Four legs carry a light belt conveyor of about 35 kg with a few 1 kg pouches on it. Above the floor, each leg stands on a 40 mm square foot plate whose top is at 93 mm and ends under a 100 × 48 mm cap at 834 mm; a 40 mm square cross member, centred at 180 mm, is welded to it and joins it to its partner. Someone leaning on the conveyor can push each top sideways with 150 N. The frame stands in a dry food packing room, and 1,200 legs are needed a year.

Standard 304 square tube, sawn square at both ends, gives a leg that needs no further work before welding. Its length is 834 − 93 = 741 mm. I take 40 × 40 mm, so that foot plate and cross member meet it edge to edge, and the ends are closed by the plates.

A 2 mm wall is enough. Above the cross member the leg is a cantilever of 634 mm, and 150 N gives 150 × 634 / 3,540 = 27 MPa at its root. The top moves 150 × 634³ / (3 × 193,000 × 70,700) = 0.9 mm. The weight is only about 100 N a leg.

There are no holes: whatever is bolted or screwed on meets the cap or the foot plate.

The part in build123d (millimetres):

```python
"""Belt leg, upright. Origin in the middle of its lower end, 93 above the floor."""

from functools import cache
from build123d import *

MIDDLE = [(0, 0)]
TUBE_WALL = 2
TUBE_R = 3
TRAY_TUBE, TRAY_LEGS_X, TRAY_LEGS_Y, TRAY_LEG_Z = 30, (156, 500), (-535, -20), (73, 752)
LEG_TUBE = 40
BELT_Z = 874
SIDE_H = 68
BELT_LEG_Y = 156
BELT_LEG_Z = 93
LEG_CAP_T = 6
CASE_HALF = 270
CASE_SIDE_T = 4
CASE_INSIDE = CASE_HALF - CASE_SIDE_T
CASE_LEG_Z = (73, 600)


def prism(sketch, z0, z1, mode=Mode.ADD):
    add([Solid.extrude(face.moved(Pos(0, 0, z0)), (0, 0, z1 - z0)) for face in sketch.faces()], mode=mode)


def slab(length, width, radius, z0, z1, at=MIDDLE, mode=Mode.ADD):
    with BuildSketch() as outline:
        with Locations(at):
            RectangleRounded(length, width, radius)
    prism(outline.sketch, z0, z1, mode)


def square_tube(side, length, wall=TUBE_WALL, radius=TUBE_R):
    with BuildPart() as tube:
        slab(side, side, radius, 0, length)
        slab(side - 2 * wall, side - 2 * wall, radius - wall, 0, length, mode=Mode.SUBTRACT)
    return tube.part


TRAY_SPAN = (TRAY_LEGS_X[1] - TRAY_LEGS_X[0], TRAY_LEGS_Y[1] - TRAY_LEGS_Y[0])
CASE_LEG_Y = CASE_INSIDE - LEG_TUBE / 2
TUBES = {  # side and length
    "tray_leg": (TRAY_TUBE, TRAY_LEG_Z[1] - TRAY_LEG_Z[0]),
    "tray_end_rail": (TRAY_TUBE, TRAY_SPAN[0] - TRAY_TUBE),
    "tray_side_rail": (TRAY_TUBE, TRAY_SPAN[1] - TRAY_TUBE),
    "belt_leg": (LEG_TUBE, BELT_Z - SIDE_H / 2 - LEG_CAP_T - BELT_LEG_Z),
    "belt_cross_tube": (LEG_TUBE, 2 * BELT_LEG_Y - LEG_TUBE),
    "case_leg": (LEG_TUBE, CASE_LEG_Z[1] - CASE_LEG_Z[0]),
    "case_cross_tube": (LEG_TUBE, 2 * CASE_LEG_Y - LEG_TUBE),
}


@cache
def make_belt_leg():
    return square_tube(*TUBES["belt_leg"])


result = make_belt_leg()
```
